Please design a disposable 1.5 mL sample tube and its snap lid in one piece. Heights are from the tip.

It hangs by its rim in holes 11.0 to 11.6 mm across, which taper over the lowest 18 mm. The rim's top is at 40 mm. Holes stand 13.5 x 17 mm apart; shut tubes, turned by 30 degrees, must fill them all. Pipette tips 8 mm across must reach the taper, and 0.1 mL of air must remain under the shut lid.

In the centrifuge the filled tube pulls on its seat with about 350 N, and the liquid presses outward with 3 MPa at 12 mm. A thumb must shut the lid leaktight with at most 50 N. A 1 mm needle must pierce it.

It sees -80 °C, and 121 °C when open. Only one inert, clean material may touch the sample. We need 50 million a year.

Lid and tube in one piece call for a material that folds thin and still takes 121 °C: medical polypropylene, injection moulded in one shot with the lid open.

The 10.8 mm collar clears the smallest hole, and the 13.3 mm flange stays inside the pitch. A 0.75 mm wall leaves 1.68 mL below the plug; at 1.0 mm the sample would reach up into it. At 12 mm the hoop stress is 3 x 3.4 / 0.75, about 14 MPa, under half of yield.

The plug's 9.6 mm lip snaps past a 9.3 mm bead into a 9.45 mm groove, and the remaining 0.15 mm of squeeze seals. These undercuts stay below 4%, so they strip warm without side cores. Over the groove the wall is 0.66 mm, and 350 N gives 17 MPa there.

The strap thins to a 0.35 mm web that folds. The lid is cored to 1.1 mm because it fills through that web, and thins to 0.35 mm inside the plug for the needle. Flange, strap and lid share one flat underside, where the mould parts.

The model, in build123d:

```python
"""Tube."""

from math import asin, atan2, cos, hypot, pi, radians, sin, sqrt, tan
from build123d import *

rim_z = 40
flange_d, flange_t = 13.3, 1.6
collar_d, collar_z, step_h = 10.8, 34, 0.1
barrel_d, cone_z, tip_r = 10.6, 18.4, 2.7
wall = 0.75
wall_draft, edge_draft = 0.5, 3
edge_r, neck_r = 0.2, 0.3
bore_ramp = 0.8
mouth_d, bead_d, groove_d = 10.4, 9.3, 9.45
bead_back, groove_h, groove_out = 0.3, 0.4, 0.5  # heights of the bead's holding flank, the groove's floor and its run-out
draw_down = 0.05  # the shut lip stands so far up that flank, which holds the cap down on the flange
cap_x, cap_t, cap_heel, side_angle = 21.8, 1.8, 8, 26
plate_t, rim_t, boss_d, pocket_r = 1.1, 0.8, 9.9, 0.3
rib_t, rib_pitch = 0.7, 2.2
cap_tab, corner_r = 8.9, 1.2  # end of the lift tab
tab_t, tab_land, ramp_l = 1.4, 1, 0.6  # flat ridge for the thumb under the tab
pierce_d, pierce_t, pierce_blend = 3, 0.35, 1.5  # thin centre for a needle
plug_d, waist_d, plug_h, nose_d, nose_r = 9.4, 9.25, 3.7, 8.8, 0.1
lip_d, lip_depth, lip_land, lip_back = 9.6, 3, 0.1, 0.3
hollow_d, hollow_draft, root_r = 8.2, 1.2, 0.4
web_t, web_l = 0.35, 2.6
knee_x, knee_t, blend_r, heel_r = 7.8, 0.8, 2, 0.6
strap_w = 4.6
patch_z, patch_h, patch_arc, patch_proud = 21.4, 15.4, 115, 0.02
main_marks, half_marks = (100, 500, 1000, 1500), (250, 750, 1250)  # microlitres
tick_h, tick_proud = 0.45, 0.03
line_arc, dash_arc, dash_angle = 76, 24, 44
release_angle = 40


def slope(angle):
    return tan(radians(angle))


flange_z = rim_z - flange_t
barrel_z = collar_z - step_h
seat_z, tab_x = flange_z + cap_t, cap_x + cap_tab
fold_x = cap_x / 2
cone_r = barrel_d / 2 - (barrel_z - cone_z) * slope(wall_draft)
cone_angle = atan2(cone_r, cone_z - tip_r) - asin(tip_r / hypot(cone_r, cone_z - tip_r))


def outside(z):
    """The wall's outer radius at height z, above the round tip."""
    if z >= collar_z:
        return collar_d / 2 - (flange_z - z) * slope(wall_draft)
    return cone_r + (z - cone_z) * (slope(wall_draft) if z > cone_z else tan(cone_angle))


def level(microlitres, dz=0.01):
    """The height to which this volume fills the tube."""
    z = wall
    while microlitres > 0:
        z += dz
        r = sqrt((tip_r - wall) ** 2 - (tip_r - z) ** 2) if z < tip_r else outside(z) - wall
        microlitres -= pi * r * r * dz
    return round(z, 1)


def relief(heights, proud, arc, middle):
    """A low field on the wall through heights, arc degrees wide about middle; its ends slope."""
    sunk = wall / 3
    run = (proud + sunk) / slope(release_angle)
    with BuildPart(mode=Mode.PRIVATE) as field:
        with BuildSketch(Plane.XZ.rotated((0, 0, middle - arc / 2))):
            back = [(outside(z) - sunk, z) for z in (heights[-1] + run, heights[0] - run)]
            Polygon(*[(outside(z) + proud, z) for z in heights], *back, align=None)
        revolve(axis=Axis.Z, revolution_arc=arc)
    return field.part


with BuildPart() as tube:
    # Cap, with straight sides that run in to the heel and the tab; as wide as the flange
    with BuildSketch(Plane.XY.offset(flange_z)) as outline:
        widest = flange_d / 2 / cos(radians(side_angle))
        half = [(cap_x + x, widest - abs(x) * slope(side_angle)) for x in (cap_tab, 0, -cap_heel)]
        Polygon(*half, *[(x, -y) for x, y in reversed(half)], align=None)
        fillet(outline.vertices().group_by(Axis.X)[1], flange_d / 2)
        fillet(outline.vertices().group_by(Axis.X)[-1], corner_r)
    extrude(amount=cap_t)
    draft(tube.faces().sort_by(Axis.Z)[1:-1], Plane.XY.offset(flange_z), edge_draft)
    fillet(tube.edges().group_by(Axis.Z)[-1], edge_r)

    # Pockets core it out; the rim and the ribs between them carry the tab and land on the flange
    with BuildSketch(Plane.XY.offset(seat_z)) as pockets:
        offset(outline.sketch_local, -rim_t)
        with Locations((cap_x, 0)):
            Circle(boss_d / 2, mode=Mode.SUBTRACT)
            with GridLocations(0, rib_pitch, 1, 2):
                Rectangle(2 * cap_tab, rib_t, mode=Mode.SUBTRACT)
        at_ribs = pockets.vertices().filter_by_position(Axis.Y, -rib_pitch, rib_pitch)
        fillet({*at_ribs, *pockets.vertices().group_by(Axis.X)[0]}, pocket_r)
    extrude(amount=plate_t - cap_t, mode=Mode.SUBTRACT)
    draft(tube.faces(Select.LAST).group_by(Axis.Z)[1], Plane.XY.offset(seat_z), edge_draft)
    fillet(tube.faces().filter_by(Plane.XY).group_by(Axis.Z)[1].edges(), edge_r)

    # Step under the tab, which leaves the rim's end as a ridge for the thumb
    with BuildSketch(Plane.XZ):
        ridge_x, ridge_z = tab_x - tab_land, flange_z + tab_t
        Polygon((ridge_x, ridge_z), (tab_x, ridge_z), (tab_x, seat_z), (ridge_x - ramp_l, seat_z), align=None)
    extrude(amount=flange_d, both=True, mode=Mode.SUBTRACT)

    # Plug with its lip and nose
    floor_z, lip_z, nose_z = flange_z + plate_t, seat_z + lip_depth, seat_z + plug_h
    with BuildSketch(Plane.XZ.shift_origin((cap_x, 0, 0))) as plug:
        Polygon(
            (0, seat_z),
            (plug_d / 2, seat_z),
            (waist_d / 2, lip_z - lip_back),
            (lip_d / 2, lip_z),
            (lip_d / 2, lip_z + lip_land),
            (nose_d / 2, nose_z),
            (0, nose_z),
            align=None,
        )
        fillet(plug.vertices().group_by(Axis.Y)[-1].sort_by(Axis.X)[-1], nose_r)
    revolve(axis=Axis((cap_x, 0, 0), (0, 0, 1)))
    fillet(tube.edges(Select.LAST).filter_by(GeomType.CIRCLE).group_by(Axis.Z)[0], edge_r)

    # Hollow of the plug, with the piercing zone in its floor
    with Locations((cap_x, 0, (floor_z + nose_z) / 2)):
        Cone(hollow_d / 2, hollow_d / 2 + (nose_z - floor_z) * slope(hollow_draft), nose_z - floor_z, mode=Mode.SUBTRACT)
    foot, mouth = tube.edges(Select.LAST).filter_by(GeomType.CIRCLE).sort_by(Axis.Z)
    fillet(foot, root_r)
    fillet(mouth, nose_r)
    with Locations((cap_x, 0, (flange_z + pierce_t + floor_z) / 2)):
        Cone(pierce_d / 2, pierce_d / 2 + pierce_blend, plate_t - pierce_t, mode=Mode.SUBTRACT)
    fillet(tube.edges(Select.LAST).filter_by(GeomType.CIRCLE), root_r)

    # Strap: ramps down from the flange to the web, and rises again to the cap's heel
    root_x, heel_x = sqrt(flange_d**2 - strap_w**2) / 2 - 2 * edge_r, cap_x - cap_heel + edge_r
    with BuildSketch(Plane.XZ) as strap:
        top = [(heel_x, knee_t), (fold_x + web_l / 2, web_t), (fold_x - web_l / 2, web_t), (knee_x, knee_t), (root_x, flange_t)]
        Polygon((root_x, flange_z), (heel_x, flange_z), *[(x, flange_z + t) for x, t in top], align=None)
        fillet(strap.vertices().filter_by_position(Axis.X, knee_x, fold_x + web_l / 2), blend_r)
    extrude(amount=strap_w / 2, both=True)
    fillet(tube.edges(Select.LAST).filter_by(Axis.Y).sort_by_distance((heel_x, 0, flange_z + knee_t))[0], heel_r)

    # Tip, cone, barrel, collar and flange, with the bell, bead and groove of the mouth
    groove_z = rim_z - lip_depth - draw_down
    with BuildSketch(Plane.XZ) as section:
        with BuildLine():
            outer_tip, inner_tip = [
                RadiusArc((0, tip_r - r), (r * cos(cone_angle), tip_r - r * sin(cone_angle)), -r) for r in (tip_r, tip_r - wall)
            ]
            bell = TangentArc((bead_d / 2, groove_z + bead_back), (mouth_d / 2, rim_z), tangent=(slope(wall_draft), 1))
            Polyline(
                outer_tip @ 1,
                *[(outside(z), z) for z in (cone_z, barrel_z, collar_z, flange_z)],
                (flange_d / 2, flange_z),
                (flange_d / 2 - flange_t * slope(edge_draft), rim_z),
                bell @ 1,
            )
            Polyline(
                bell @ 0,
                (groove_d / 2, groove_z),
                (groove_d / 2 - groove_h * slope(wall_draft), groove_z - groove_h),
                *[(outside(z) - wall, z) for z in (groove_z - groove_h - groove_out, barrel_z + bore_ramp, barrel_z, cone_z)],
                inner_tip @ 1,
            )
            Line(outer_tip @ 0, inner_tip @ 0)
        make_face()
        fillet(section.vertices().group_by(Axis.Y)[-2].sort_by(Axis.X)[0], neck_r)
        fillet(section.vertices().group_by(Axis.Y)[-1], edge_r)
    revolve(axis=Axis.Z)

    # Frosted patch; its grain is a finish of the mould, too fine to draw
    add(relief((patch_z, barrel_z, collar_z, patch_z + patch_h), patch_proud, patch_arc, -90))

    ticks = [(level(volume), dash_arc, 90 + side * dash_angle) for volume in main_marks for side in (-1, 1)]
    ticks += [(level(volume), line_arc, 90) for volume in half_marks]
    add([relief((z - tick_h / 2, z + tick_h / 2), tick_proud, arc, middle) for z, arc, middle in ticks])

result = tube.part
```
